A fork carriage hangs on its lift screw through one small plate, which spans two stainless arms 88 mm apart that are 84 mm long at that place. From below, a rubber ring 8 thick, 44 inside and 82 outside, presses on it with up to 14 kN if the lift jams, centred on the screw. The screw's nut, 40 in diameter, stands up through the middle. Four shoulder screws of 8 mm diameter, on a 73 circle at 45° to the arms, tie plate and ring to a load cell beneath; the carriage must be free to shift 1.25 mm any way, so that the screw never guides it. Sixty plates cover a year.

I fill the space between the arms: 84 x 88, cut from 304 stainless so that it welds to them. The thickness is 12. With the 8 mm rubber that makes 20, a stock length of shoulder screw, which then holds the stack without squeezing it.

The middle hole is 44, which leaves 2 mm round the nut, more than the 1.25 of float. The four screw holes are 10.5, exactly 1.25 round each 8 mm shoulder, so they set the limit of the float and the nut never touches.

The section through the middle hole is the weakest, with 40 mm of width left. Taken as simply supported, each half carries 7 kN with a lever of 23 mm, which gives about 170 MPa; the welded ends lower that. The holes are drilled after laser cutting, since the shoulders bear on their walls.

The model, in build123d:

```python
"""Nut plate."""

import math
from build123d import *

ARM_Y = 44
ARM_FRONT = 158
NUT_PLATE_T = 12
LIFT_X = 200
CELL_PCD = 73
NUT_D = 40
SHOULDER_D = 8
NUT_FLOAT = 1.25


def sin(degrees):
    return math.sin(math.radians(degrees))


def cos(degrees):
    return math.cos(math.radians(degrees))


def circle_of(pcd, count, start=0):
    return [(pcd / 2 * cos(start + k * 360 / count), pcd / 2 * sin(start + k * 360 / count)) for k in range(count)]


def holes(points, d):
    with Locations(*points):
        Circle(d / 2, mode=Mode.SUBTRACT)


CELL_HOLES = circle_of(CELL_PCD, 4, 45)

with BuildPart() as plate:
    with BuildSketch():
        Rectangle(2 * (LIFT_X - ARM_FRONT), 2 * ARM_Y)
        holes([(0, 0)], NUT_D + 4)
        holes(CELL_HOLES, SHOULDER_D + 2 * NUT_FLOAT)
    extrude(amount=NUT_PLATE_T)

result = plate.part
```
